The drone's battery packs slide in from the tail by hand. Design the case, 20 a year; its 4 mm front lid exists, with a spigot 2 mm deep and two M2 screws, 13.3 mm off centre and 50 mm up.

Datum: the lid's outer face, centre line, underside.

- Inside: cells 32 × 100 × 43 mm from 8.2 mm behind the datum, with 3 mm foam at both ends, 4 mm above for swelling, then a circuit board 20 × 68 × 3 mm that needs cooling through a 28 × 33 × 3 mm metal plate, centred 22 mm back in the roof.
- Bay: 39.4 mm wide, open above. Rails 2.4 mm high stand on both sides, 12.5 mm up, reaching about 0.8 mm into a 38 mm width and ending 97 mm back.
- Catch: a sprung barb 16 mm wide, 3.6 mm long and 1.5 mm high rises from below, 107 mm back, leaning 0.25 mm forward. The pack can go 1 mm past it.
- A charge gauge, 17 × 4.5 mm, sits on top near the tail.

A spring pushes the pack out with 20 N; 3 g adds 12 N. Gloves, rain and drops are usual.

An undercut notch and openings in the roof would need slides in a mould. For 20 a year I print it in PA12 and paint it, with the guides masked.

The case is 38 mm wide and 59 mm high, and 113 mm long with its lid. Walls of 2.2 mm leave 33.6 mm for the 32 mm cells. The side grooves are 3 mm high and 1.1 mm deep, which still leaves 1.1 mm of wall. Their mouths flare, so the pack finds its rails.

The floor is 3 mm, because the catch's notch takes 1.8 of it. The notch's lip is undercut like the barb, so the ejecting spring pulls them together. It is long enough for the 1 mm of over-travel. The notch is 18 mm wide, which spares the barb 1 mm on each side. At 16.4 mm it would spare 0.2 mm, while the pack can shift 0.3 mm on its rails, so the barb could land on the edge and not catch. At 32 N the lip bears about 1.3 MPa.

The roof has a pocket with an opening under it for the cooling plate, and a slot for the gauge. Arrows show the way in and the catch, a groove at the tail helps the fingers, and shallow seats take rubber corner pads. The arrow at the tail points down, since the catch lies below it and is pressed down; pointing up, it would lead the thumb away.

CAD program (CadQuery, mm):

```python
"""Battery case."""

import math
import cadquery as cq

SIDES = (-1, 1)
INSERT_LENGTH = {2: 3, 2.5: 4, 3: 4, 4: 6}
PLAY, SLIDE = 0.2, 0.3  # between printed faces that lie still, and that slide
OVER_TRAVEL = 1  # a battery goes in so much further than it latches, for the barb to snap in; the ejector then pushes it back onto the barb
BATTERY_W, BATTERY_LENGTH, BATTERY_H, BATTERY_CHAMFER = 38, 113, 59, 4
BATTERY_CREASE, BATTERY_FACET = -60, (4, 46)
CASE_WALL, CASE_FLOOR, LID_T, LID_BOSS_END = 2.2, 3, 4, -10.5
RIB_PLATE = (28, 33, 3)
RIB_PLATE_Y = -22
GAUGE, GAUGE_Y, GRIP_SLOT = (17, 4.5), -102, (25, 2.5)
ARROW_R, ARROW_DEPTH, ARROW_Y, ARROW_Z = 1.8, 0.4, -47, 3.5  # sunk in the top, and in the back, where it points down to the catch
PAD, PAD_T, PAD_SINK, PAD_X, PAD_ZS = ((0, 0), (-6.5, 0), (-6.5, -6.5), (-3, -11), (0, -11)), 1.5, 0.5, 17.6, (1.2, 45.2)
GUIDE_Z, GUIDE_H, GUIDE_DEPTH, GUIDE_END = 12.5, 3, 1.1, -99
GUIDE_FLARE = 2
GUIDE_MOUTH = 9
CELLS = (32, 100, 43)
CELLS_Y = -8.2
END_PAD_T = 3
END_PAD_SQUEEZE = 0.8
CELLS_END, CELLS_TOP = CELLS_Y - CELLS[1], CASE_FLOOR + CELLS[2]
CELL_STOP_Y = CELLS_END - END_PAD_T + END_PAD_SQUEEZE
LID_SCREWS = [(side * 13.3, 50) for side in SIDES]
NOTCH_HALF = 9  # 1 to spare on each side of the barb, as the pack can shift 0.3 on its rails
BARB_Y = -107
BARB_H = 1.5
BARB_LENGTH = 3.6
BARB_HOOK = 0.25


def slab(xs, ys, zs):
    """A square pad or pocket between three pairs of limits."""
    size = [abs(b - a) for a, b in (xs, ys, zs)]
    return cq.Workplane("XY", origin=tuple(sum(pair) / 2 for pair in (xs, ys, zs))).box(*size)


def side_profile(points, half_width):
    """A profile in Y and Z, extruded to both sides of the middle."""
    return cq.Workplane("YZ").polyline(points).close().extrude(half_width, both=True)


BATTERY_TOP_END = (-BATTERY_LENGTH + BATTERY_FACET[0], BATTERY_H - BATTERY_CHAMFER + 0.3)
BATTERY_SLOPE = math.degrees(math.atan2(BATTERY_H - BATTERY_TOP_END[1], BATTERY_CREASE - BATTERY_TOP_END[0]))


def guide_grooves():
    edge = [(0, GUIDE_H / 2 + GUIDE_FLARE), (-GUIDE_MOUTH, GUIDE_H / 2), (GUIDE_END, GUIDE_H / 2)]
    points = [(y, GUIDE_Z + up) for y, up in edge] + [(y, GUIDE_Z - up) for y, up in edge[::-1]]
    left, right = (
        cq.Workplane("YZ", origin=(x, 0, 0)).polyline(points).close().extrude(GUIDE_DEPTH)
        for x in (-BATTERY_W / 2, BATTERY_W / 2 - GUIDE_DEPTH)
    )
    return left, right


def pad_outline():
    return cq.Sketch().polygon([*PAD, PAD[0]]).vertices().fillet(1)


facet = (-BATTERY_LENGTH, BATTERY_FACET[1])

room = slab(
    (-BATTERY_W / 2 + CASE_WALL, BATTERY_W / 2 - CASE_WALL),
    (-BATTERY_LENGTH + CASE_WALL, -LID_T),
    (CASE_WALL, BATTERY_H - 2 * CASE_WALL),
).intersect(
    side_profile(
        [
            (0, CASE_FLOOR),
            (0, BATTERY_H),
            (BATTERY_CREASE, BATTERY_H - CASE_WALL),
            (BATTERY_TOP_END[0] + 1.5, BATTERY_TOP_END[1] - CASE_WALL),
            (CELL_STOP_Y, CELLS_TOP + PLAY),
            (CELL_STOP_Y, CASE_FLOOR),
        ],
        BATTERY_W,
    )
)
for x, z in LID_SCREWS:
    room = room.cut(slab((x - math.copysign(2.8, x), math.copysign(BATTERY_W, x)), (LID_BOSS_END, 0), (z - 3, BATTERY_H)))

case = (
    slab((-BATTERY_W / 2, BATTERY_W / 2), (-BATTERY_LENGTH, -LID_T), (0, BATTERY_H))
    .edges("|Y and >Z")
    .chamfer(BATTERY_CHAMFER)
    .edges("|Y and <Z")
    .fillet(1.2)
    .intersect(
        side_profile(
            [
                (0, -1),
                (0, BATTERY_H + 1),
                (BATTERY_CREASE, BATTERY_H + 1),
                (BATTERY_CREASE, BATTERY_H),
                BATTERY_TOP_END,
                facet,
                (facet[0], -1),
            ],
            BATTERY_W,
        )
    )
    .cut(room)
)
for groove in guide_grooves():
    case = case.cut(groove)

width, length, thickness = RIB_PLATE
rib_plane = cq.Workplane("XY", origin=(0, RIB_PLATE_Y, BATTERY_H))
case = case.cut(rib_plane.rect(width + PLAY, length + PLAY).extrude(-thickness))
case = case.cut(rib_plane.rect(width - 8, length - 8).extrude(-2 * thickness))

for face in (
    cq.Plane((0, ARROW_Y, BATTERY_H), (0, 1, 0), (0, 0, 1)),
    cq.Plane((0, -BATTERY_LENGTH, ARROW_Z), (0, 0, -1), (0, -1, 0)),
):
    case = case.cut(cq.Workplane(face).polygon(3, 2 * ARROW_R).extrude(-ARROW_DEPTH))

gauge = (
    cq.Workplane("XY", origin=(0, BATTERY_CREASE, BATTERY_H))
    .transformed(rotate=(BATTERY_SLOPE, 0, 0))
    .transformed(offset=(0, GAUGE_Y - BATTERY_CREASE, 1))
    .slot2D(GAUGE[0] + 0.1, GAUGE[1] + 0.1)
    .extrude(-5)
)
case = case.cut(gauge)

slope_y, slope_z = BATTERY_TOP_END[0] - facet[0], BATTERY_TOP_END[1] - facet[1]
grip_plane = cq.Plane((0, facet[0] + slope_y * 0.55, facet[1] + slope_z * 0.55), (1, 0, 0), (0, -slope_z, slope_y))
case = case.cut(cq.Workplane(grip_plane).slot2D(*GRIP_SLOT).extrude(-1.3))

for up, z in zip(SIDES, PAD_ZS):
    for side in SIDES:
        pad_plane = cq.Plane((side * PAD_X, -BATTERY_LENGTH + PAD_SINK - PAD_T / 2, z), (side, 0, 0), (0, -side * up, 0))
        case = case.cut(cq.Workplane(pad_plane).placeSketch(pad_outline()).extrude(PAD_T / 2, both=True))

# the catch's notch
lip, back = BARB_Y + 0.1, BARB_Y - BARB_LENGTH - OVER_TRAVEL - SLIDE
case = case.cut(
    side_profile([(back, 0), (lip, 0), (lip + 1.2 * BARB_HOOK, 1.2 * BARB_H), (back, 1.2 * BARB_H)], NOTCH_HALF)
)

insert_holes = (
    cq.Workplane("XZ", origin=(0, -LID_T, 0))
    .pushPoints(LID_SCREWS)
    .circle((2 + 1) / 2)
    .extrude(INSERT_LENGTH[2] + 2)
)
case = case.cut(insert_holes)

result = case
```
